A cabinet lock needs its turning core, which the key enters and which drives the bolt. Measure along its axis from the flat plate behind the lock.

- It turns 90° in a 10 mm bore and is flush with the knob's face at 24 mm. A shoulder seat at 6.2 mm, 13.4 mm wide, keeps it in.
- Fixed stops meet a lug of up to 7.8 mm radius.
- It must move a bolt 7 mm. The bolt lies from 1.5 to 4 mm and has a cross slot 4.8 mm wide.
- A 2.5 mm ball and a spring, 2.4 mm wide and 3.7 mm long when fitted, must click into the plate 5 mm off the axis.
- It carries five wafers, 4 × 1 mm, at 2.5 mm and then every 2.8 mm below the face, each with a 1.6 mm spring.
- The key is 6 × 2 mm, with a stepped section.
- The bolt resists with 10 N.
- 10,000 a year.

Slots, pockets and an off-centre pin would cost much machining, so the plug is die-cast in zinc. It is then turned to 9.9 mm for its running fit, broached for the key and chromed.

A crank pin at 5.2 mm radius travels 2 × 5.2 × sin 45° = 7.35 mm along the bolt in the quarter turn, against 10 × 5.2 = 52 N mm at most. The bolt's slot is 0.3 mm wider than the pin, so the bolt itself moves 7.05 mm. With the pin at 5 mm radius it would move only 6.8 mm, 0.2 mm too little. The pin's bore lies at 5 mm, where the ball meets its seats in the plate. The pin is 4.5 mm thick and hollow, and its bore runs on into the collar, so ball and spring sit inside and need no room of their own. Its wall is 0.6 to 1.2 mm, thinnest on the side toward the plug's axis, which die-cast zinc still fills.

A 13 mm collar, 1.8 mm thick, keeps the plug from being pulled out, and a lug on it meets the stops.

The wafer slots are 1.2 mm wide at their narrowest, with walls of about 1.5 mm between them, 0.9 mm beside the springs. All spring pockets lie on one side, so a whole wall backs each wafer against forced unlocking. The Z-shaped keyway keeps plain flat blades 2 mm thick out, and a funnel leads the key in.

The model, in FreeCAD:

```python
"""Lock plug. With stock: as cast, before it is turned and broached. Its hollow crank pin holds the detent."""

import FreeCAD as App
import Part
from FreeCAD import Vector
from math import cos, radians, sin, sqrt, tan

EDGE_R = 0.4
DRAFT = 0.6
FIT, PLAY, SLACK = 0.1, 0.2, 0.3  # machined, close and free fits
CASE_T = 6
KNOB_L = 18
BOLT_T = 2.5
RUNNER = 1.5
BORE = 10
COLLAR_D, COLLAR_T, LUG_R, FUNNEL_D = 13, 1.8, 7.8, 3.8
CRANK_R, CRANK_D, KEY_TURN = 5.2, 4.5, 90
WAFER_W = 4
WAFER_T = 1
WAFER_PITCH = 2.8
WAFER_FIRST = 2.5
SPRING_D = 1.6
SPRING_X, SPRING_SEAT = -2.9, -2
BALL_D, DIMPLE_D, DIMPLE_ANGLE = 2.5, 2.5, 120  # the plug's detent
DETENT_D = 2.4
DETENT_WIRE = 0.3
DETENT_L = 3.7
DETENT_R = 5  # where the ball's seats lie in the plate, a little inside the crank pin's radius
PLUG_D, PLUG_BACK, PLUG_FACE = BORE - FIT, RUNNER + BOLT_T + SLACK, CASE_T + KNOB_L
CRANK_ANGLE = 90 + KEY_TURN / 2
CRANK = Vector(CRANK_R * cos(radians(CRANK_ANGLE)), CRANK_R * sin(radians(CRANK_ANGLE)), 0)
DIMPLE_DEEP = DIMPLE_D / 2 / tan(radians(DIMPLE_ANGLE / 2))
BALL_Z = BALL_D / 2 / sin(radians(DIMPLE_ANGLE / 2)) - DIMPLE_DEEP
DETENT_Z = BALL_Z + sqrt(BALL_D**2 - (DETENT_D - 2 * DETENT_WIRE)**2) / 2
KEY_CODE = (1, 2, 2, 0, 2)  # differs from lock to lock: 54 codes, the first cut never the deepest and the last always
KEY_STEP = 0.6
KEY_T = 2
BIT_W = 6
SPINE_W = 1.2
WARD_DEEP = 0.8
KEYWAY_W, KEYWAY_H = KEY_T + PLAY, BIT_W + FIT
KEYWAY_Y = -KEY_STEP  # under the plug's axis, so that the middle cut's window is central
CUTS_AT = [WAFER_FIRST + i * WAFER_PITCH for i in range(len(KEY_CODE))]
Z = Vector(0, 0, 1)
SPREAD = BORE * tan(radians(DRAFT))  # what the draft adds to each side of a slot


def rectangle(width, height, y):
    """A wire across the Y axis, with its width along Z and its height along X."""
    x, z = height / 2, width / 2
    corners = [(-x, -z), (x, -z), (x, z), (-x, z), (-x, -z)]
    return Part.makePolygon([Vector(u, y, v) for u, v in corners])


def rounded_square(size, radius, y):
    """A wire across the Y axis, with round corners."""
    half = size / 2
    flat = half - radius
    mid = flat + radius * sqrt(0.5)
    side = Part.LineSegment(Vector(half, y, -flat), Vector(half, y, flat)).toShape()
    corner = Part.Arc(Vector(half, y, flat), Vector(mid, y, mid), Vector(flat, y, half)).toShape()
    return Part.Wire([
        edge.rotated(Vector(0, 0, 0), Vector(0, 1, 0), -90 * i)
        for i in range(4)
        for edge in (side, corner)
    ])


def wafer_slot(length):
    """One wafer's slot, which widens away from the spring seat."""
    width, height = WAFER_T + PLAY, WAFER_W + PLAY
    seat = rectangle(width, height, 0)
    mouth = rectangle(width + 2 * SPREAD, height + 2 * SPREAD, length)
    return Part.makeLoft([seat, mouth], True)


def at_cuts(slot):
    """The same slot at each of the key's cuts."""
    return Part.makeCompound(
        [slot.translated(Vector(0, SPRING_SEAT, PLUG_FACE - depth)) for depth in CUTS_AT]
    )


def wafer_pockets():
    """The upper parts of the wafers' slots. All springs lie on one side, so that a whole wall backs each wafer against unlocking."""
    size = SPRING_D + PLAY
    seat = rounded_square(size, EDGE_R, 0)
    mouth = rounded_square(size + 2 * SPREAD, EDGE_R + SPREAD, BORE)
    spring = Part.makeLoft([seat, mouth], True).translated(Vector(SPRING_X, 0, 0))
    return at_cuts(wafer_slot(BORE).fuse(spring))


def keyway():
    """The key's Z section, with two wards that keep flat blades out."""
    x, y, spine = (size / 2 for size in (KEYWAY_W, KEYWAY_H, SPINE_W + FIT))
    half = [(x, spine), (x - WARD_DEEP, spine), (x - WARD_DEEP, y), (-x, y)]
    points = half + [(-u, -v) for u, v in half] + half[:1]
    return Part.Face(Part.makePolygon([Vector(u, KEYWAY_Y + v, 0) for u, v in points]))


stock = 0

back = Vector(0, 0, PLUG_BACK)
lug = (
    Part.makeBox(COLLAR_D, CRANK_D, COLLAR_T, Vector(0, -CRANK_D / 2, PLUG_BACK))
    .rotated(Vector(0, 0, 0), Z, CRANK_ANGLE)
    .common(Part.makeCylinder(LUG_R, COLLAR_T, back))
)
# the collar's seam lies inside the lug
collar = Part.makeCylinder(COLLAR_D / 2, COLLAR_T, back).rotated(Vector(0, 0, 0), Z, CRANK_ANGLE)
barrel = Part.makeCylinder(PLUG_D / 2 + stock, PLUG_FACE - PLUG_BACK, back)
rim = max(barrel.Edges, key=lambda edge: edge.CenterOfMass.z)
barrel = barrel.makeChamfer(PLAY + stock, [rim])

crank_base = CRANK + Z * SLACK
crank = Part.makeCone(CRANK_D / 2 - FIT, CRANK_D / 2, PLUG_BACK - SLACK, crank_base, Z)
detent_base = CRANK * (DETENT_R / CRANK_R) + Z * SLACK
detent = Part.makeCone((BALL_D + PLAY) / 2, BALL_D / 2, DETENT_Z + DETENT_L - SLACK, detent_base, Z)

funnel_deep = (FUNNEL_D - SPINE_W) / 2
funnel_base = Vector(0, KEYWAY_Y, PLUG_FACE - funnel_deep)
# the funnel's seam lies inside the keyway
funnel = Part.makeCone(SPINE_W / 2, FUNNEL_D / 2, funnel_deep, funnel_base, Z).rotated(funnel_base, Z, 90)

plug = (
    collar.fuse(lug)
    .fuse(barrel)
    .removeSplitter()
    .fuse(crank)
    .removeSplitter()
    .cut(detent)
    .cut(wafer_pockets())
    .cut(at_cuts(wafer_slot(-BORE)))
    .cut(funnel)
)
if not stock:
    plug = plug.cut(keyway().extrude(Z * PLUG_FACE))

result = plug
Part.show(result)
```
